A robot's battery is plugged in on top of its deck, and the lower half of the connector must stay put while the fitter pushes and pulls the other half with one hand. Origin: deck's top, on the axis of a cable grommet; mm.

- The grommet's flange is 31 across and 2 high, with a 19 bore. The lead, 5 thick, rises through it with the connector already on.
- Connector half: body 10.2 x 5.2, 9 high, long side along x. Its mating face must be at z 15.
- The deck is 2 thick, with 3.4 holes at x ±20 for screws from below.
- Room: x ±25 between a cover's walls, y from -17.5 (the battery) to 16.
- Plugging pushes down with up to 50 N.
- Dry, indoors; 5 a year.

The connector stands right over the grommet, so the holder has to be a bridge. It is 48 x 10 mm and 13 mm high, with an arch 32 mm wide and 3 mm high that clears the flange by 0.5 mm at each end and 1 mm above.

The connector is already on its lead and can't be threaded through a closed hole. A slot 7.8 mm wide, open to one side, lets the lead in, and the connector then drops into a pocket 10.5 x 5.5 mm. A ledge remains at each end of the pocket, at z 6, which puts the mating face at 15. The body rests on 1.2 mm at each end, so 50 N presses with 50 / (2 x 1.2 x 5.2) = 4 MPa. Epoxy takes the pull.

I print it in black nylon powder, since the pocket and side slot need no tooling that way. Two M3 inserts in the feet take the screws from below.

The part in FreeCAD (millimetres):

```python
"""Plug holder. A bridge over the battery's grommet; it stands on z = 0. The plug sits on a ledge at each end of its pocket, and the lead goes in from the side."""

import FreeCAD as App
import Part
from FreeCAD import Vector

LEAD_IN = 0.5
DECK_Z = 95
XT30 = (10.2, 5.2, 9)
XT30_Z = 110
HOLDER, HOLDER_ARCH, HOLDER_SCREWS, HOLDER_PLAY, HOLDER_LEDGE = (48, 10, 13), (32, 3), 40, 0.3, 1.2  # bridges the grommet, and holds the lead's XT30

seat = XT30_Z - XT30[2] - DECK_Z
holder = Part.makeBox(*HOLDER, Vector(-HOLDER[0] / 2, -HOLDER[1] / 2, 0))
holder = holder.makeFillet(2, [e for e in holder.Edges if abs(e.CenterOfMass.z - HOLDER[2] / 2) < 0.01])
holder = holder.cut(Part.makeBox(HOLDER_ARCH[0], HOLDER[1], HOLDER_ARCH[1], Vector(-HOLDER_ARCH[0] / 2, -HOLDER[1] / 2, 0)))

length, width = XT30[0] + HOLDER_PLAY, XT30[1] + HOLDER_PLAY
holder = holder.cut(Part.makeBox(length, width, HOLDER[2], Vector(-length / 2, -width / 2, seat)))
holder = holder.makeChamfer(LEAD_IN, [e for e in holder.Edges if e.CenterOfMass.z > HOLDER[2] - 0.01])

opening = XT30[0] - 2 * HOLDER_LEDGE
holder = holder.cut(Part.makeBox(opening, HOLDER[1], HOLDER[2], Vector(-opening / 2, -width / 2, 0)))
for x in (-HOLDER_SCREWS / 2, HOLDER_SCREWS / 2):
    holder = holder.cut(Part.makeCylinder(2, 7, Vector(x, 0, 0)))  # heat-set inserts M3

result = holder.removeSplitter()
Part.show(result)
```
